Pedestal of a six-axis arm: it carries joint 1, houses its motor and takes the cables in. Datum: joint axis, underside z = 0, rear +x.

- Floor: M10 threads at (±85, ±85); 6 mm pins at (96, 68), (−96, −68), 16 proud.
- Reducer output Ø118 on z 185: twelve M6 on Ø88 from 15°, 6 mm pin at 0°.
- Motor from below, on z 166: pilot 70, M6 on Ø130 at 45°, Ø150 over corners, 108 long.
- Lip seal 175 × 190 × 8 on top; the column turns above z 229. At the joint's zero its zero notch, 3 wide, stands at +y.
- Stop block on z 210: M8 at x 115 and 145, y ±20; 8 mm dowels at x 130, y ±20. Crash force 19 kN.
- Connector plate 139 × 170 on x 200, centred at z 121.5: eight M4, at y ±62 on z 53.5, 121.5 and 189.5, and at y 0 on z 42.5 and 200.5.
- Hatch cover Ø192, six M4 on Ø181 from 30°.
- Earth screw M5 at (64, −97).

Tilt 560 N m, torque 400 N m, IP67. 100 yearly.

A drum, a square foot and a cable box in one watertight piece suit a sand casting. At 100 a year a pattern is enough. It is A356, nickel plated against washing.

The drum is 205 mm across with 6 mm walls, and ends at z 227, 2 mm under the turning column. The hatch opening is 166 mm, so the 150 mm motor passes. Motor and reducer clamp on one web, 19 mm thick. Counterbores from below leave 10 mm under the reducer's screw heads.

The underside is relieved by 3 mm, so the foot bears on four corner pads, right at its bolts. Bolt seats are open to the side for the tool.

Under the stop block the roof is 24 mm thick. Its M8 threads are 17 mm deep and end blind, which keeps water out.

A 30 mm rib leads from the outer wall to the thick web, so a riser on the wall can feed it while the metal freezes.

The part in build123d (millimetres):

```python
"""Base."""

import functools
import math
from collections import namedtuple
from build123d import *

PITCH = {3: 0.5, 4: 0.7, 5: 0.8, 6: 1, 8: 1.25, 10: 1.5}
CLEAR = {3: 3.4, 4: 4.5, 5: 5.5, 6: 6.6, 8: 9, 10: 11}
DOWEL_L = {3: 10, 4: 12, 5: 16, 6: 20, 8: 24}
LEAD = 0.5
NOTCH, NOTCH_L = 3, 4  # zero notch: at the joint's zero a setting blade drops into it and into the column's
STOCK, DRAFT, WALL = 3, 1.2, 6  # castings
Unit = namedtuple("Unit", "out proud body seat flange flange_t length pcd screws m out_pcd out_angles out_m out_depth cup cup_l hub race race_z roller spigot pin pins out_pins")
TWELVE = [15 + 30 * k for k in range(12)]
DIAGONALS = (45, 135, 225, 315)
SIX = [30 + 60 * k for k in range(6)]
UNIT_40_HOLLOW = Unit(118, 6, 140, 16, 175, 28, 67, 158, TWELVE, 6, 88, TWELVE, 6, 10, 102, 51, 58, 133, 15, 8, 0, 6, [0], [0])
Motor = namedtuple("Motor", "frame flange_t corner body length cap cap_len pilot pcd m shaft shaft_len bore plug_r plug_z magnets key")
MOTOR_A1 = Motor(110, 10, 150, 106, 108, 84, 22, 70, 130, 6, 46, 56, 38, 48, -97, (64, 45), (3, 1.2, 14))
SEAL_A1 = (175, 190, 8)
FOOT_X, FOOT_Y, FOOT_T, FOOT_SEAT, FOOT_BOLTS = 209, 207, 26, 22, 170
RELIEF_W, RELIEF_H = 114, 3
BASE_D, BASE_H = 205, 227
BASE_PINS = [(96, 68), (-96, -68)]
PIN_D = 6
EARTH_AT, SEAT_D = (64, -97), 63
HATCH_D = 166
HATCH_SEAT_D = 194
HATCH_Z = 8
HATCH_PCD = 181
BOX_X, BOX_W, BOX_Z0, BOX_Z1, BOX_R, BOX_RIM = 200, 140, 35, 208, 12, 14
BOX_MID, BOX_H = (BOX_Z0 + BOX_Z1) / 2, BOX_Z1 - BOX_Z0
PANEL_SCREWS = [(x, y) for x in (-62, 62) for y in (-68, 0, 68)] + [(0, -79), (0, 79)]
A1_FACE, A1_WEB, A1_GRIP, A1_SUNK, A1_NOTCH = 185, 19, 10, 12, 100.5
FEED_RIB, OUTER_WEB = 30, 14
STOP_Z = 210
STOP_X0 = 107
STOP_X1 = 152
STOP_W = 60
STOP_ROOF = 24
STOP_PIN = 8
STOP_SCREWS, STOP_PINS = [(x, y) for x in (115, 145) for y in (-20, 20)], [(130, -20), (130, 20)]
FRONT = Plane.XZ  # x to the right, y up, z toward the viewer
FLIP = Rot(180, 0, 0)
REAR = Plane(origin=(BOX_X, 0, BOX_MID), x_dir=(0, 1, 0), z_dir=(1, 0, 0)).location  # the connector box's mouth
UP = (Align.CENTER, Align.CENTER, Align.MIN)
CUT = Mode.SUBTRACT


def polar(pcd, angles, z=0):
    return [Pos(pcd / 2 * math.cos(math.radians(a)), pcd / 2 * math.sin(math.radians(a)), z) for a in angles]


def spots(points, z=0):
    return [Pos(x, y, z) for x, y in points]


def rod(d, z0, z1, mode=Mode.ADD):
    with Locations((0, 0, min(z0, z1))):
        Cylinder(d / 2, abs(z1 - z0), align=UP, mode=mode)


def block(x0, x1, y0, y1, z0, z1, mode=Mode.ADD):
    with Locations(((x0 + x1) / 2, (y0 + y1) / 2, (z0 + z1) / 2)):
        Box(abs(x1 - x0), abs(y1 - y0), abs(z1 - z0), mode=mode)


def turned(profile):
    """A solid of revolution about Z through (diameter, z) points; a third value chamfers that corner."""
    points = []
    for before, here, after in zip(profile[-1:] + profile[:-1], profile, profile[1:] + profile[:1]):
        corner = Vector(here[0] / 2, 0, here[1])
        points += [corner + (Vector(p[0] / 2, 0, p[1]) - corner).normalized() * here[2] for p in (before, after)] if len(here) > 2 else [corner]
    return Solid.revolve(Face(Wire.make_polygon(points)), 360, Axis.Z)


def seat(d, mouth, floor):
    """A bore from mouth to floor, with a lead-in."""
    way = math.copysign(1, mouth - floor)
    add(turned([(0, floor), (d, floor), (d, mouth - way * LEAD), (d + 2 * LEAD, mouth), (0, mouth)]), mode=CUT)


def tapped(m, depth, over=0):
    """A blind thread down from z = 0, drilled three pitches deeper; over: how far the face may stand higher."""
    core, drilled = m - PITCH[m], depth + 3 * PITCH[m]
    add(turned([(0, over), (m, over), (m, -depth), (core, -depth), (core, -drilled), (0, -drilled - core / 2 * math.tan(math.radians(20)))]), mode=CUT)


def dowelled(d):
    """A blind reamed hole down from z = 0, for half a dowel."""
    drill, depth = d - 0.2, DOWEL_L[d] / 2 + 2.5
    add(turned([(0, 0), (d, 0), (d, -depth + 1), (drill, -depth + 1), (drill, -depth - 1), (0, -depth - 1 - drill / 2 * math.tan(math.radians(20)))]), mode=CUT)


def slot(length, width, at=(0, 0)):
    with BuildSketch() as sketch:
        with Locations(at):
            SlotOverall(length, width)
    return sketch.sketch


def zero_notch(r, depth=NOTCH_L):
    """Down from z = 0, and open along x from that radius."""
    prism(slot(12 + NOTCH, NOTCH, (r + 6, 0)), -depth, 0, mode=CUT)


def outline(points, radius=0):
    with BuildSketch() as sketch:
        with BuildLine():
            Polyline(*points, close=True)
        make_face()
        if radius:
            fillet(sketch.vertices(), radius)
    return sketch.sketch


def oblong(width, height, radius, at=(0, 0)):
    with BuildSketch() as sketch:
        with Locations(at):
            RectangleRounded(width, height, radius)
    return sketch.sketch


def prism(sketch, z0, z1, at=Location(), mode=Mode.ADD):
    """The sketch drawn out from z0 to z1 of the place at."""
    add(at * Solid.extrude(Pos(0, 0, z0) * sketch.face(), (0, 0, z1 - z0)), mode=mode)


def drafted(sketch, half, at=Location(), mode=Mode.ADD):
    """The sketch on the parting, drawn out to both sides with draft."""
    one = Solid.extrude_taper(sketch.face(), (0, 0, half), DRAFT)
    add(at * one.fuse(one.mirror(Plane.XY)), mode=mode)


def output_holes(unit, z0, z1):
    """Through a link's web, for the screws and the dowel of a reducer's output."""
    with Locations(polar(unit.out_pcd, unit.out_angles)):
        rod(CLEAR[unit.out_m], z0, z1, CUT)
    with Locations(polar(unit.out_pcd, unit.out_pins)):
        rod(unit.pin, z0, z1, CUT)


def foot_bolts():
    return [(x * FOOT_BOLTS / 2, y * FOOT_BOLTS / 2) for x in (-1, 1) for y in (-1, 1)]


def foot_seats():
    """For the bolts and the earth lug: the inner and outer end of each."""
    return [((1.06 * x, 1.23 * y), (1.5 * x, 1.7 * y)) for x, y in foot_bolts()] + [((EARTH_AT[0], EARTH_AT[1] - 24), (EARTH_AT[0], EARTH_AT[1] - 45))]


@functools.cache
def base_outside():
    with BuildPart() as base:
        rod(BASE_D, 0, BASE_H + STOCK + 1)
        drafted(outline([(x * FOOT_X / 2, z) for x, z in ((-1, -STOCK - 1), (1, -STOCK - 1), (1, FOOT_T), (-1, FOOT_T))]), FOOT_Y / 2, FRONT.location)
        prism(oblong(FOOT_X + 2, FOOT_Y + 2, 10), -10, 300, mode=Mode.INTERSECT)
        with BuildSketch(Plane(REAR).offset(-BOX_X)):  # connector box, with draft from the middle
            lean = BOX_W / 2 * math.tan(math.radians(DRAFT))
            Polygon(*[(s * y, s * z) for s in (1, -1) for y, z in ((BOX_W / 2, lean - BOX_H / 2), (BOX_W / 2, BOX_H / 2 - lean), (0, BOX_H / 2))], align=None)
            fillet([v for v in vertices() if abs(v.X) > 1], BOX_R)
        extrude(amount=BOX_X + STOCK + 1)
        drafted(outline([(BASE_D / 2 - 10, BOX_Z1 - 4), (STOP_X1 + 4, BOX_Z1 - 4), (STOP_X1 + 4, STOP_Z + 2), (BASE_D / 2 - 10, STOP_Z + 2)]), STOP_W / 2 + 3, FRONT.location)
    return base.part


@functools.cache
def base_inside():
    room, web, out = BASE_D - 2 * WALL, A1_FACE - A1_WEB, UNIT_40_HOLLOW.out
    with BuildPart() as core:
        prism(oblong(BOX_W - 2 * WALL, BOX_H - 2 * WALL - 2, BOX_R - 4), -BOX_X, -BOX_RIM, REAR)
        prism(oblong(BOX_W - 2 * BOX_RIM, BOX_H - 2 * BOX_RIM, 8), -BOX_RIM - 2, 30, REAR)
        rod(BASE_D, web + 4, 300, CUT)
        rod(MOTOR_A1.corner + 4, web - 2, 300, CUT)
        block(BASE_D / 2 - 10, STOP_X1 + 4, -STOP_W / 2, STOP_W / 2, STOP_Z - STOP_ROOF, 300, CUT)
        add(turned([(0, -30), (HATCH_D, -30), (HATCH_D, 21), (room, 26, 4), (room, web + 4, 4), (MOTOR_A1.corner + 12, web + 4), (MOTOR_A1.corner + 4, web - 2),
                    (MOTOR_A1.pilot - 2 * STOCK, web - 2), (MOTOR_A1.pilot - 2 * STOCK, A1_FACE + STOCK), (out - 2 * STOCK, A1_FACE + STOCK),
                    (out - 2 * STOCK, A1_FACE + 6), (out + 12, A1_FACE + 6), (MOTOR_A1.corner + 6, web + 4 + OUTER_WEB), (room, web + 4 + OUTER_WEB, 4),
                    (room, BASE_H - 24, 4), (SEAL_A1[0] + 6, BASE_H - 14), (SEAL_A1[0] + 6, BASE_H + STOCK), (BASE_D, BASE_H + STOCK),
                    (BASE_D, BASE_H + 30), (0, BASE_H + 30)]))
        block(-FEED_RIB / 2, FEED_RIB / 2, -BASE_D / 2, -out / 2, web - 2, A1_FACE + STOCK, CUT)
    return core.part


web, unit = A1_FACE - A1_WEB, UNIT_40_HOLLOW
with BuildPart() as base:
    add(base_outside())
    add(base_inside(), mode=CUT)
    block(-200, 200, -200, 200, -20, 0, CUT)  # underside: four pads, and the hatch between them
    block(-200, 200, -RELIEF_W / 2, RELIEF_W / 2, 0, RELIEF_H, CUT)
    block(-RELIEF_W / 2, RELIEF_W / 2, -200, 200, 0, RELIEF_H, CUT)
    rod(HATCH_SEAT_D, 0, HATCH_Z, CUT)
    rod(MOTOR_A1.corner + 14, web - 3, web, CUT)
    seat(MOTOR_A1.pilot, web, A1_FACE + 4)
    rod(300, BASE_H, BASE_H + 10, CUT)  # top: seal and pilot of A1
    seat(SEAL_A1[1], BASE_H, BASE_H - SEAL_A1[2])
    rod(unit.out + 24, A1_FACE + 4, A1_FACE + 12, CUT)
    seat(unit.out, A1_FACE + 4, A1_FACE)
    with Locations(Pos(0, 0, BASE_H) * Rot(0, 0, 90)):
        zero_notch(A1_NOTCH)
    with BuildPart(mode=CUT):  # pad of the stop block
        block(BASE_D / 2 - 20, STOP_X1 + 10, -STOP_W, STOP_W, STOP_Z, STOP_Z + 5)
        rod(2 * STOP_X0 - 2, STOP_Z, STOP_Z + 5, CUT)
    block(BOX_X, BOX_X + 10, -100, 100, 0, 300, CUT)
    with Locations(spots(foot_bolts())):
        rod(CLEAR[10], 0, FOOT_T, CUT)
    with BuildSketch(Plane.XY.offset(FOOT_SEAT)):  # seats, open to the side
        for near, far in foot_seats():
            SlotCenterPoint(((near[0] + far[0]) / 2, (near[1] + far[1]) / 2), far, SEAT_D)
    extrude(amount=FOOT_T - FOOT_SEAT + 1, mode=CUT)
    with Locations(spots(BASE_PINS)):
        rod(PIN_D, 0, FOOT_T + 1, CUT)
    output_holes(unit, web, A1_FACE)
    with Locations(polar(unit.out_pcd, unit.out_angles)):
        rod(A1_SUNK, web, A1_FACE - A1_GRIP, CUT)
    with Locations(polar(MOTOR_A1.pcd, DIAGONALS, web)), Locations(FLIP):
        tapped(6, 12)
    with Locations(polar(HATCH_PCD, SIX, HATCH_Z)), Locations(FLIP):
        tapped(4, 8)
    with Locations(spots(STOP_SCREWS, STOP_Z)):
        tapped(8, 17)
    with Locations(spots(STOP_PINS, STOP_Z)):
        dowelled(STOP_PIN)
    with Locations(REAR), Locations(spots(PANEL_SCREWS)):
        tapped(4, 8)
    with Locations((*EARTH_AT, FOOT_SEAT)):
        tapped(5, 11)

result = base.part
```
